- Measures dry sugar out of a canister by turning; eight in each kiosk, so 2,400 a year.
- Housing: a round recess 78.6 mm across and 6.4 mm deep, with a flat floor and a flat cover.
- Outlet in the floor: 8 mm hole, 30 mm from the axis. The cover is closed above it. On the opposite side the cover has a filling window, 18 to 36 mm from the axis and 40 mm wide.
- Drive: a steel dog in the middle, 14 mm round with two flats 10 mm apart. It must lift out freely for washing. 20 rpm, 1 N m, 2 N m at a stall.
- 30 g must be out within 30 s, in steps no coarser than 1 g. Sugar weighs about 0.85 g/cm³.
- Food contact; runs dry.

Acetal slides dry, is washable and is sold as 6 mm sheet. As extruded, that sheet is commonly 6.2 to 6.7 mm thick, and a wheel over 6.4 mm would jam under the cover. So the sheet is ordered planed to 6 ± 0.1 mm, which leaves 0.3 to 0.5 mm of play in the recess. Every feature goes straight through, so the laser cuts the whole wheel and 2,400 a year need no mould.

The wheel is 78 mm across, 0.3 mm clear all round. Eight 11 mm pockets sit on a 60 mm circle, over the outlet and under the window. Each holds π/4 x 11² x 6 = 570 mm³, or 0.48 g. One turn gives 3.9 g, and 30 g take 23 s at 20 rpm.

The webs between pockets are 12 mm wide, more than the 8 mm outlet, so pockets empty one at a time. Outside them 3.5 mm of rim remains.

The centre hole copies the dog with 0.1 mm of play on each side: 14.2 mm round, 10.2 mm across the flats. At 1 N m the flats' edges press with about 11 MPa, and at a stall with twice that, which acetal bears.

The part in CadQuery (millimetres):

```python
"""Dosing wheel."""

import cadquery as cq

POCKET_R = 30
POCKET_D = 11
WHEEL_D = 78
WHEEL_T = 6
DOG_D = 14
DOG_FLATS = 10

wheel = (
    cq.Workplane("XY")
    .circle(WHEEL_D / 2)
    .extrude(WHEEL_T)
    .faces(">Z")
    .workplane()
    .polarArray(POCKET_R, 22.5, 360, 8)
    .hole(POCKET_D)
)

dog = (
    cq.Workplane("XY")
    .circle(DOG_D / 2 + 0.1)
    .extrude(WHEEL_T)
    .intersect(
        cq.Workplane("XY").box(
            2 * DOG_D, DOG_FLATS + 0.2, WHEEL_T, centered=(True, True, False)
        )
    )
)

result = wheel.cut(dog)
```
